Technicians reach a vehicle's electrics through an opening in a 3 mm steel wall, and this part closes it.
- Datum: the middle of the opening's lower edge. The opening is 173 wide and 217 high.
- Six M5 threads sit in the wall at x ±98.5 and z -12, 109 and 230 mm.
- A plastic cover hangs over the wall from above. Its rim is at z 236, and its inside is 5 mm off the wall.
- It takes knocks from shoes and trolleys, and daily wiping with disinfectant.
- It comes off with one hand tool and leaves no sharp edge to the hand.
- 120 a year.

Nothing here needs a fold, so it is a flat 2 mm sheet of S235, laser-cut, 217 × 261 mm. It overlaps the opening by 22 mm all round, which makes room for the screws outside the opening and backs the rim against knocks.

The upper edge reaches z 239, 3 mm behind the cover's rim, so that water running off the cover falls in front of the joint. At 2 mm thick it fits the 5 mm gap there.

The six holes are 5.5 mm and take up the scatter of the threads. Corners have a 6 mm radius. The sheet is small enough to tumble, which breaks all edges at once, and it is powder coated afterwards.

CAD program (OpenSCAD, mm):

```openscad
// Panel. The brief's x runs along y here, and its datum lies at y = 330.5, z = 77; x = 0 is the middle of the sheet's thickness.

$fn = 96;

CLEAR_5 = 5.5;
PANEL_Y = [222, 439];
PANEL_Z = [55, 316];
PANEL_T = 2;
PANEL_R = 6;
PANEL_SCREWS = [for (y = [232, 429], z = [65, 186, 307]) [y, z]];

module span(u, v, r) {
    translate([u[0] + r, v[0] + r])
        offset(r)
            square([u[1] - u[0] - 2 * r, v[1] - v[0] - 2 * r]);
}

// Round holes at the given spots.
module holes(spots, d) {
    for (p = spots)
        translate(p)
            circle(d = d);
}

rotate([90, 0, 90])
    linear_extrude(PANEL_T, center = true)
        difference() {
            span(PANEL_Y, PANEL_Z, PANEL_R);
            holes(PANEL_SCREWS, CLEAR_5);
        }
```
